Three drawers in a desk share this floor panel, and the hardest worked of them holds 300 N of paper folders. The box around it is 324.1 mm wide and 526 mm long inside. A groove runs round all four walls, 6 mm deep and 6.8 mm wide, so it measures 336.1 x 538 mm from floor to floor. The panel goes in while the box is being glued together and must not hold its corners open or push them apart in damp weather. Humidity in the home ranges from 30 to 65 percent. At three to a desk, 120 are made a year.

Solid timber would swell by about 5 mm across 335 mm and push the box apart, so the panel is plywood. A nominal 6 mm sheet fits the 6.8 mm groove even when it runs thick.

Is 6 mm enough? Taken as a strip spanning only the 324 mm width, 300 N spread evenly gives 3.9 MPa. With a stiffness of 6,000 MPa it sags about 2 mm, and in fact the end walls help to carry it.

The panel is sawn to 335.3 x 537.2 mm. That leaves 0.4 mm to the groove's floor on every side, so the corners close fully, while 5.6 mm of each edge still rests in the groove. It is a plain rectangle with no holes.

The part in FreeCAD (millimetres):

```python
"""Drawer bottom."""

import FreeCAD as App
import Part
from FreeCAD import Vector

BOX_PLY = 15
BOTTOM_PLY = 6
FIT = 0.2
HOUSING = 6
OPENING = 380
BUMPER_H = 3
SLIDE_L = 550
SLIDE_T = 12.7
SLIDE_PLAY = 0.25  # a slide takes up 0 to 0.5 more than its thickness, and never less
SLIDE_GAP = SLIDE_T + SLIDE_PLAY
BOX_W = OPENING - 2 * SLIDE_GAP
BOX_L = SLIDE_L + 2 * BUMPER_H  # a box stands out past its slides, so that its front shuts on the bumpers

less = 2 * (BOX_PLY - HOUSING + 2 * FIT)

width = BOX_W - less
length = BOX_L - less

result = Part.makeBox(width, length, BOTTOM_PLY, Vector(-width / 2, -length / 2, 0))
Part.show(result)
```
